- The lifting carriage of a drum stacker has two of these, one above the other, joined by a column. One design must serve both places.
- Datum: the middle of the member. x runs across the truck.
- Each end gets a 9.5 mm plate carrying a roller. The rollers run in mast channels whose flange tips are 299 mm apart.
- Each roller pushes fore or aft with 2.75 kN, 166 mm from the middle.
- At x = 0 the upper member carries a 50.8 mm square hollow post on top, a 44.45 mm square hollow column below, and an arm 50.8 mm high behind. The lower one carries the column on top and a drum rest in front.
- Used in wet stores.
- Needed: 800 a year.

The rollers bend the member horizontally: 2.75 kN × 166 mm = 456 Nm at the middle. A sawn S355 box section, 50.8 mm deep, 57.15 mm high and 6.35 mm thick, sees about 30 MPa. The depth matches the post, and the height leaves 6 mm for a weld beside the arm.

At 273 mm long, plus both end plates, it clears the flange tips by 3.7 mm a side.

Wet stores call for hot-dip galvanizing, and the end plates close the tube, so zinc and air need ways through. A 20 mm hole runs down through the middle and opens into post and column. It lies on the neutral line of the horizontal bending, so it costs little strength. Two 10 mm holes in the front wall, 14.5 mm from the ends, vent the corners, where the moment is small. With the same holes in both, one drilling jig serves all.

CAD program (CadQuery, mm):

```python
"""Crossmember.

The origin is the middle of one end, at x = -136.5 from the brief's datum.
z runs along the member (the brief's x), y points up and x to the rear.
"""

import cadquery as cq

VENT = 10
HEAVY_WALL, HEAVY_CORNER = 6.35, 7  # wall and outer corner radius of the box section
CROSS_H = 57.15
CROSS_D = 50.8
CROSS_L = 273
CROSS_VENT_X = 122
SIDES = (-1, 1)

w = CROSS_D
h = CROSS_H
length = CROSS_L
wall = HEAVY_WALL
r = HEAVY_CORNER

bore = (
    cq.Workplane("XY")
    .rect(w - 2 * wall, h - 2 * wall)
    .extrude(length)
    .edges("|Z")
    .fillet(r - wall)
)

result = (
    cq.Workplane("XY")
    .rect(w, h)
    .extrude(length)
    .edges("|Z")
    .fillet(r)
    .cut(bore)
    .copyWorkplane(cq.Workplane("XZ", origin=(0, h / 2, length / 2)))
    .circle(VENT)
    .cutBlind(h + 3)
    .copyWorkplane(cq.Workplane("YZ", origin=(-w / 2, -9, length / 2)))
    .pushPoints([(0, s * CROSS_VENT_X) for s in SIDES])
    .circle(VENT / 2)
    .cutBlind(wall + 1)
)
```
